The last pinion of a miniature gearbox has to turn in two plain 2.00 mm bores in zinc, one from z = 0 to 2.5 mm and one from 15.5 to 19, and must not stand out of either outer end. A pressed-on wheel (3 mm H7 bore, 2 wide) drives it at z = 9.1 to 11.1, it drives a 28-tooth gear of module 0.3, profile shift −0.4 and 30 HRC at z = 12.35 to 15.15 on a centre distance of 6.0 mm with a ratio of 2.33, and a separate bronze gear with a bore of about 2.03 mm spins freely on it between z = 2.6 and 8.9. At stall it passes about 0.05 N m; it runs greased at up to 1,120 rpm, and 6,000 are needed a year.

The ratio asks for 12 teeth, and their root is only 3.1 mm across. Bored for a 2 mm pin, the pinion would keep 0.5 mm of wall and no room for a bush. I therefore cut the teeth on the shaft itself and let the shaft turn.

It is 42CrMo4, turned from both ends, hobbed, then hardened well above the 30 HRC gear, because each pinion tooth works 2.33 times as often. Journals and wheel seat are ground afterwards.

The journals are 1.985 mm. At stall the teeth press with 0.05 N m / 1.8 mm = 28 N. Even if the journal beside them took it all on its 3 mm of length, that is 28 / (2 × 3) = 5 MPa, which greased zinc can take. The wheel's seat is 3.025 mm, a press fit just under the tooth root, so the wheel goes on until it meets the teeth. The torque passes straight from seat to teeth, and the thin journals carry none. At 18 mm long, the shaft ends 0.5 mm inside both faces.

CAD program (CadQuery, mm):

```python
"""Pinion shaft. The last pinion, in one with its journals and the seat of its wheel.

z = 0 is the shaft's inner end, which lies at z = 0.5 in the brief.
"""

from math import acos, cos, degrees, pi, radians, sin, tan
import cadquery as cq

BOX_L = 19
PLATE_T = 3.5
HOUSING_L = BOX_L - PLATE_T
PIN_L = 18
PIN_Z = 0.5
JOURNAL_D = 1.985
BOSS_A_TOP = 2.5
MODULE, PRESSURE_ANGLE, SHIFT, BACKLASH = 0.3, 20, 0.4, 0.015
PINION_TEETH = 12
STAGE_WHEEL_W = 2
GEAR_SEAT_D = 3.025
GEAR_CHAMFER = 0.15
END_PLAY = 0.1  # a quarter of the gears' play along the shaft, between the two bores
STAGE_L = (HOUSING_L - BOSS_A_TOP - 4 * END_PLAY) / 2
THIRD_GEAR_Z = HOUSING_L - END_PLAY - STAGE_L
SEAT_AT = THIRD_GEAR_Z - PIN_Z  # from the pinion shaft's inner end


def polar(radius, angle):
    return radius * cos(radians(angle)), radius * sin(radians(angle))


def tip_diameter(teeth, shift):
    return MODULE * (teeth + 2 + 2 * shift)


def gear_outline(teeth, shift):
    """Involute teeth, the first of them on +x."""
    alpha, pitch = radians(PRESSURE_ANGLE), MODULE * teeth / 2
    base, tip, root = pitch * cos(alpha), tip_diameter(teeth, shift) / 2, pitch - MODULE * (1.25 - shift)
    thickness = MODULE * (pi / 2 + 2 * shift * tan(alpha)) - BACKLASH

    def flank(radius, middle, side):
        roll = acos(min(base / radius, 1))
        return polar(radius, middle + side * degrees(thickness / (2 * pitch) + tan(alpha) - alpha - tan(roll) + roll))

    outline = cq.Workplane("XY").moveTo(*flank(root, 0, -1))
    for k in range(teeth):
        middle, step = k * 360 / teeth, 360 / teeth
        outline = (
            outline.lineTo(*flank(base, middle, -1))
            .threePointArc(flank((base + tip) / 2, middle, -1), flank(tip, middle, -1))
            .threePointArc(polar(tip, middle), flank(tip, middle, 1))
            .threePointArc(flank((base + tip) / 2, middle, 1), flank(base, middle, 1))
            .lineTo(*flank(root, middle, 1))
            .threePointArc(polar(root, middle + step / 2), flank(root, middle + step, -1))
        )
    return outline.close()


shaft = cq.Workplane("XY").circle(JOURNAL_D / 2).extrude(PIN_L).edges("%CIRCLE").chamfer(GEAR_CHAMFER)

seat = (
    cq.Workplane("XY", origin=(0, 0, SEAT_AT))
    .circle(GEAR_SEAT_D / 2)
    .extrude(STAGE_WHEEL_W)
    .faces("<Z")
    .edges()
    .chamfer(GEAR_CHAMFER)
)

pinion = (
    gear_outline(PINION_TEETH, SHIFT)
    .extrude(STAGE_L - STAGE_WHEEL_W)
    .translate((0, 0, SEAT_AT + STAGE_WHEEL_W))
)

result = shaft.union(seat).union(pinion)
```
